At a conveyor's infeed, the tail pulley slides to tension the belt, and its finger guards must travel with it. This cheek, one at each pulley end, carries them. Positions (y, z) in mm from the pulley's axis, y toward the infeed.

- Room: a lane of 15.9 mm between the pulley's end and the frame. The cheek's outer face runs 0.9 mm inside the frame. Nothing may rise above z 71. The cheek travels 63.5 mm either way; in mid-travel, two M10 bolt heads stand 6.4 mm in from the frame at (−165, −71) and (93, −71).
- The 28.6 mm pulley shaft passes through.
- M8 bolts from the slide outside: (−66, ±20).
- M8 bolts from a guard pan inside: (−165, 49), (−105, 49).
- A loose roller's axle, 11.1 mm hexagon with a corner down, rests at (95, 52) and must lift out freely if a hand is drawn in.
- It also carries a guard foot, its underside at z −85, from y −86 to 12.
- A tipping tote may load each axle end with 441 N.
- 600 a year, indoors.

With 0.9 mm between cheek and frame there is no room for nuts or bolt heads outside, so the cheek itself must hold the threads. Plate of 7.94 mm gives an M8 about six turns and still leaves 7 mm to the pulley. It is S235, laser-cut flat, with four holes drilled and tapped.

The outline joins the points to be carried. A front arm, 36 mm deep, reaches to y −180 for the pan, a deep middle comes down to z −85 for the foot, and a tapering arm runs out to the loose roller. A 36 mm eye clears the shaft. Below z −55 the cheek is only as long as the foot, and so stays at least 6 mm from the frame's bolt heads at both ends of its travel.

The roller's slot is open at the top and pointed at the bottom. It seats the hexagon's corner with 0.8 mm of play and nothing holds the axle down.

441 N at 95 mm gives 42 N m at the eye. The 46 mm of plate above it alone would see 15 MPa.

CAD program (build123d, mm):

```python
"""Cradle. It lies flat here, about the pulley's axis: x is the brief's y, and y is its z. A cheek that travels inside the frame with the slide plate. Its front arm carries the tail pan; the pop-out roller's axle lies in its open slot, and lifts out if a hand is drawn in."""

import math
from collections import namedtuple
from build123d import *

INCH = 25.4
GAUGE = 3.04  # 11 gauge
AXLE_V = 35
Roller = namedtuple("Roller", "d wall length hexagon axle cup race spring wire free")
CARRIER = Roller(48.3, 1.7, 17.5 * INCH, 7 / 16 * INCH, 19.5 * INCH, 1.78 * INCH, 19, 16.4, 1.4, 50)
POP_OUT = CARRIER._replace(length=16.75 * INCH, axle=455)
BELT_V = AXLE_V + CARRIER.d / 2  # underside of the top run
PULLEY_D = 6 * INCH
PULLEY_V = BELT_V - PULLEY_D / 2
SLIDE_DOWN = 55
POP_AT = (95, AXLE_V - PULLEY_V)
POP_PLAY = 0.8  # the axle's, in its cradles and between its bearings
PACKER_AT = -66
PACKER_BOLTS = ((PACKER_AT, -20), (PACKER_AT, 20))
CRADLE_T, CRADLE_FRONT, CRADLE_TIP, CRADLE_DOWN, CRADLE_UP, CRADLE_EYE = 7.94, -180, 16, 24, 12, 36
TAIL_PAN_BOLTS = ((-165, 49), (-105, 49))
CRADLE_BOLTS = (*PACKER_BOLTS, *TAIL_PAN_BOLTS)
TAIL_GUARD_Y = -86
CRADLE_TOE = 12
CRADLE_SOLE = 85


def over_corners(flats):
    return 2 * flats / math.sqrt(3)


flat = (POP_OUT.hexagon + POP_PLAY) / 2
tip = over_corners(POP_OUT.hexagon) / 2
shoulder = flat / math.sqrt(3) - tip
end, top, arm = POP_AT[0] + CRADLE_TIP, POP_AT[1] + CRADLE_UP, POP_AT[1] - CRADLE_DOWN
wall, toe = TAIL_GUARD_Y, CRADLE_TOE
with BuildPart() as cradle:
    with BuildSketch() as cheek:
        Polygon((CRADLE_FRONT, top), (CRADLE_FRONT, arm), (wall, arm), (wall, -CRADLE_SOLE), (toe, -CRADLE_SOLE), (toe, -SLIDE_DOWN), (end, arm), (end, top), align=None)
        fillet(cheek.vertices(), GAUGE)
        Circle(CRADLE_EYE / 2, mode=Mode.SUBTRACT)
        with Locations(POP_AT):
            Polygon((0, -tip), (flat, shoulder), (flat, CRADLE_UP), (-flat, CRADLE_UP), (-flat, shoulder), align=None, mode=Mode.SUBTRACT)
        with Locations(*CRADLE_BOLTS):
            Circle(8 / 2, mode=Mode.SUBTRACT)  # tapped M8
    extrude(amount=CRADLE_T)

result = cradle.part
```
